- The turning top of an outrunner motor. It joins the magnet ring to the propeller and to the shaft.
- Datum: top face of the upper bearing, z up.
- Shaft: 3.99 mm, ending at z = 17. It also centres the propeller.
- Bearing: only its inner ring, 5.6 mm outside, may be touched.
- Magnet ring: steel, 43.4 mm bore, 45 mm outside, top at z = 1. The magnets' spacer inside it reaches z = −1.5.
- Windings below reach z = 0.5, and need cooling air.
- Propeller: 21 mm hub, 5 mm thick, with two 3.3 mm holes 12 mm apart.
- 20 N upward and 0.39 N m from the propeller, at up to 7,000 rpm.
- Dusty air. Yearly need: 1,200.

At 7,000 rpm the ring, shaft and propeller seat must run true. I turn the ring's spigot and the shaft bore in one chucking, from 7075.

Torque goes from ring to bell to propeller screws, so the shaft joint carries only the 20 N of thrust. An 11 mm long bore, 0.02 mm tight, does that, with a radial M2.5 grub screw as a second hold.

A 5.4 mm nose stands on the bearing's inner ring and clears the shield. The 43.35 mm spigot leaves 0.05 mm for bonding the ring, and reaches down to the magnets' spacer.

The top disc is 1.5 mm thick, with its underside 4.5 mm above the windings. Six vents through it draw air over them. In the middle an 18 mm seat rises to z = 11, so the two M3 propeller threads get 6 mm of metal, and the shaft still stands 6 mm through the propeller's bore.

The model, in CadQuery:

```python
"""Motor bell. Here z = 0 is the motor's mounting face; the brief's datum, the top face of the upper bearing, is at z = BOSS_TOP = 21."""

import cadquery as cq

LEAD_IN = 0.3
BOND = 0.05
BOSS_TOP = 21
STATOR_D = 40
AIR_GAP = 0.3
MAGNET_T = 1.4
RING_BORE = STATOR_D + 2 * (AIR_GAP + MAGNET_T)
BELL_D = 45
RING_TOP = 22
SPIGOT_Z = 19.5
BELL_BORE = 41.4
BELL_CEILING = 26
BELL_TOP = 27.5
BELL_CHAMFER, NOSE_D, INNER_HUB_D, SEAT_HUB_D, PROP_Z, GRUB_Z, BELL_VENTS = 2, 5.4, 8, 18, 32, 29.7, 6
SHAFT_D = 4
SHAFT_PRESS = 0.02
SHAFT_FIT = SHAFT_D - 0.01  # it slides into the bearings by hand
PROP_HOLES = [(0, 6), (0, -6)]  # 12 mm propeller pattern


def turned(*profile):
    """A solid of revolution about Z from (radius, z) corners."""
    return cq.Workplane("XZ").polyline(profile).close().revolve(360, (0, 0, 0), (0, 1, 0))


def bell_vent():
    return (
        cq.Workplane("XY", origin=(0, 0, BELL_CEILING))
        .polyline([(12, 1.8), (12, -1.8), (16.5, -4.6), (16.5, 4.6)])
        .close()
        .offset2D(2)
        .extrude(PROP_Z)
    )


BELL_OUTSIDE = [(SEAT_HUB_D / 2 - LEAD_IN, PROP_Z), (SEAT_HUB_D / 2, PROP_Z - LEAD_IN), (SEAT_HUB_D / 2, BELL_TOP), (BELL_D / 2 - BELL_CHAMFER, BELL_TOP),
                (BELL_D / 2, BELL_TOP - BELL_CHAMFER), (BELL_D / 2, RING_TOP)]
SPIGOT_D = RING_BORE - BOND

bore = (SHAFT_FIT - SHAFT_PRESS) / 2
bell = turned((bore, PROP_Z), *BELL_OUTSIDE, (SPIGOT_D / 2, RING_TOP), (SPIGOT_D / 2, SPIGOT_Z), (BELL_BORE / 2, SPIGOT_Z), (BELL_BORE / 2, BELL_CEILING),
              (INNER_HUB_D / 2, BELL_CEILING), (INNER_HUB_D / 2, BOSS_TOP + 0.5), (NOSE_D / 2, BOSS_TOP + 0.5), (NOSE_D / 2, BOSS_TOP), (bore, BOSS_TOP))

vent = bell_vent()
for k in range(BELL_VENTS):
    bell = bell.cut(vent.rotate((0, 0, 0), (0, 0, 1), k * 360 / BELL_VENTS))

prop_holes = cq.Workplane("XY", origin=(0, 0, BELL_CEILING)).pushPoints(PROP_HOLES).circle(1.5).extrude(PROP_Z)
grub_hole = cq.Workplane("YZ", origin=(0, 0, GRUB_Z)).circle(2.5 / 2).extrude(SEAT_HUB_D)

result = bell.cut(prop_holes).cut(grub_hole)
```
